- Front cover of the gear case in a welding robot's wrist. It carries the outer bearing of the turning tool flange and keeps grease in and dust out.
- Datum: flange axis, X0 at the case's joint face, X forward, places as (Y,Z).
- Bearing 70×90×10 at X0.5 to X10.5, preloaded by a 0.3 mm shim in front of it. Rear bearing's middle at X−18.5.
- Case rim, taut round: R7.5 (−44,39), R7.5 (−44,−39), R18.5 (−26,−92), R22.5 (16,−90), R55.5 (0,0), hollow R6 (50.8,35.6), R7.5 (36,36), hollow R6 (35.6,50.8), R55.5 (0,0).
- Shaft seal 65×78×6, fitted last, from the front. The flange ends at X20.
- Zero mark at the top of the front face, for a 6 mm gauge key that sets the encoder at 0°. The flange has no slot; at 0° its dowel Ø4 stands at (24.2,14).
- Pinion at (0,−68): its hub and clip reach X2.5, within Ø39.
- Case threads M4: (−22,45), (36,36), (49,−12), (34,−56), (22,−96), (−28,−96), (−36,−52). Liquid gasket seals the joint face. Dowels Ø4 stand in the case at (−35,−72) and (38,−38).
- Load: 39 N at X90.
- 1,000 a year.

The load hangs well ahead of two bearings that are only 24 mm apart. The front one therefore carries about 39 × (84.5 + 24)/24 = 176 N. That is little for the bearing, but the seat has to stay true to the case.

I cast the cover in A356 in sand, parted at its flat side, and mill both faces to a thickness of 17 mm. From the back comes the Ø90 bearing seat, 10.8 mm deep for bearing and shim. From the front comes the Ø78 seal bore, 6.2 mm deep. The step between them is a 6 mm wide shoulder that takes the preload, and the seal can go in after everything else.

A pocket of Ø41, 3.5 mm deep, clears the pinion's hub and clip. One dowel hole is round and the other a slot, so small errors of spacing don't jam the cover. The screw heads sink 5 mm into the front face. At (49,−12) a round Ø8 counterbore would leave only 0.6 mm of rim and break through its rounded edge. The head there sits in a slot instead, 8 mm wide and 5 mm deep, that runs out through the rim.

A slot 6 mm wide and 2 mm deep at the top of the front face takes the gauge key.

The model, in FreeCAD:

```python
"""J6 gear cover. The joint face, X0 in the brief, lies at X160 here; Y and Z are the same."""

import math
import FreeCAD as App
import Part
from FreeCAD import Vector


def polar(radius, angle, about=(0, 0)):
    return (about[0] + radius * math.cos(math.radians(angle)), about[1] + radius * math.sin(math.radians(angle)))


CLEAR = {3: 3.4, 4: 4.5, 5: 5.5, 6: 6.6, 8: 9, 10: 11, 16: 18}
ZERO_SLOT, ZERO_SLOT_DEPTH = 6, 2  # width and depth; a gauge key enters the slot at 0 degrees, where the encoder is set
J6_GEARS = (1, 51, 85, 12)  # module, pinion, wheel, width


def centres(gears):
    module, pinion, wheel, width = gears
    return module * (pinion + wheel) / 2


SHIM = 0.3
J6_SPLIT_X = 160
J6_COVER_X = 177
J6_MOTOR = (0, -centres(J6_GEARS))
J6_CASE = [(-44, 39, 6), (-44, -39, 6), (-26, -92, 17), (16, -90, 21), (0, 0, 54), (*polar(62, 35), -7.5), (*polar(51, 45), 6), (*polar(62, 55), -7.5), (0, 0, 54)]
J6_COVER_SCREWS = [(-22, 45), polar(51, 45), (49, -12), (34, -56), (22, -96), (-28, -96), (-36, -52)]
J6_DOWELS = [(-35, -72), (38, -38)]
J6_FRONT_BEARING = (70, 90, 10)
J6_SEAL = (65, 78, 6)
J6_FRONT_BEARING_X = 160.5


def outline(rounds, grow, x):
    """Lines and arcs taut round (y, z, radius), anticlockwise; a negative radius is a hollow."""
    sides = []
    for (u0, v0, r0), (u1, v1, r1) in zip(rounds, [*rounds[1:], rounds[0]]):
        sides.append(math.degrees(math.atan2(v1 - v0, u1 - u0) - math.acos((r0 - r1) / math.hypot(u1 - u0, v1 - v0))))
    arcs = []
    for i, (u, v, r) in enumerate(rounds):
        start, end = sides[i - 1], sides[i]
        middle = start + ((end - start + 180) % 360 - 180) / 2
        arcs.append([Vector(x, *polar(r + grow, angle, (u, v))) for angle in (start, middle, end)])
    edges = []
    for arc, following in zip(arcs, [*arcs[1:], arcs[0]]):
        edges.append(Part.Arc(*arc).toShape())
        edges.append(Part.LineSegment(arc[2], following[0]).toShape())
    return Part.Wire(edges)


LEAD_IN = 0.5


def bore(level, into, at, d, depth, fit=False):
    """A round hole from a face at X = level, into +X (1) or -X (-1); a fit has a lead-in."""
    place, way = Vector(level, *at), Vector(into, 0, 0)
    hole = Part.makeCylinder(d / 2, depth, place, way)
    if fit:
        lead_in = Part.makeCone(d / 2 + LEAD_IN, d / 2, LEAD_IN, place, way)
        hole = hole.fuse(lead_in).removeSplitter()
    return hole


def pocket(x0, x1, span, cutter=0):
    """A box over span (y0, y1, z0, z1), its corners rounded by the cutter."""
    y0, y1, z0, z1 = span
    box = Part.makeBox(x1 - x0, y1 - y0, z1 - z0, Vector(x0, y0, z0))
    if cutter:
        box = box.makeFillet(cutter / 2, [e for e in box.Edges if e.BoundBox.XLength > (x1 - x0) / 2])
    return box


def dowel_slot(at, half, depth):
    """The second dowel only clocks its cover: its hole is a slot toward the first."""
    (u, v), (du, dv) = at, half
    return pocket(J6_SPLIT_X, J6_SPLIT_X + depth, (u - du, u + du, v - dv, v + dv), 3.175)


def zero_slot(start, end):
    """One half of a joint's zero mark, between two points of its face."""
    (u0, v0), (u1, v1), half = start, end, ZERO_SLOT / 2
    return pocket(J6_COVER_X - ZERO_SLOT_DEPTH, J6_COVER_X, (u0 - half, u1 + half, v0 - half, v1 + half), 4.763)


def j6_cover_outside():
    start, end = J6_SPLIT_X - 2, J6_COVER_X + 2
    height = end - start
    less = height * math.tan(math.radians(2))
    solid = Part.makeLoft([outline(J6_CASE, 1.5, start), outline(J6_CASE, 1.5 - less, end)], True, True)
    solid = solid.makeFillet(5, [e for e in solid.Edges if e.BoundBox.XMin > J6_COVER_X])
    core = Part.makeCone(36, 36 - height * math.tan(math.radians(3)), height, Vector(end, 0, 0), Vector(-1, 0, 0))
    return solid.cut(core)


J6_SHIM_X = J6_FRONT_BEARING_X + J6_FRONT_BEARING[2]
J6_COVER_CUTS = [
    # joint face
    pocket(J6_SPLIT_X - 2, J6_SPLIT_X, (-68, 68, -120, 68)),
    # bearing seat
    bore(J6_SPLIT_X, 1, (0, 0), J6_FRONT_BEARING[1], J6_SHIM_X + SHIM - J6_SPLIT_X, fit=True),
    # room for the pinion's hub
    bore(J6_SPLIT_X, 1, J6_MOTOR, 41, 3.5),
    # cover screws
    *[bore(J6_SPLIT_X, 1, at, CLEAR[4], 13) for at in J6_COVER_SCREWS],
    # dowels
    bore(J6_SPLIT_X, 1, J6_DOWELS[1], 4, 7),
    dowel_slot(J6_DOWELS[0], (3, 2.01), 7),
    # front face
    pocket(J6_COVER_X, J6_COVER_X + 2, (-68, 68, -120, 68)),
    # seal bore
    bore(J6_COVER_X, -1, (0, 0), J6_SEAL[1], J6_SEAL[2] + 1, fit=True),
    zero_slot((0, 45), (0, 58)),
    # counterbores
    *[bore(J6_COVER_X, -1, at, 8, 5) for at in J6_COVER_SCREWS[:2] + J6_COVER_SCREWS[3:]],
    # open counterbore
    pocket(J6_COVER_X - 5, J6_COVER_X, (45, 60, -16, -8), 6.35),  # for the screw at (49, -12), out through the rim
]

cover = j6_cover_outside()
for cut in J6_COVER_CUTS:
    cover = cover.cut(cut)

result = cover
Part.show(result)
```
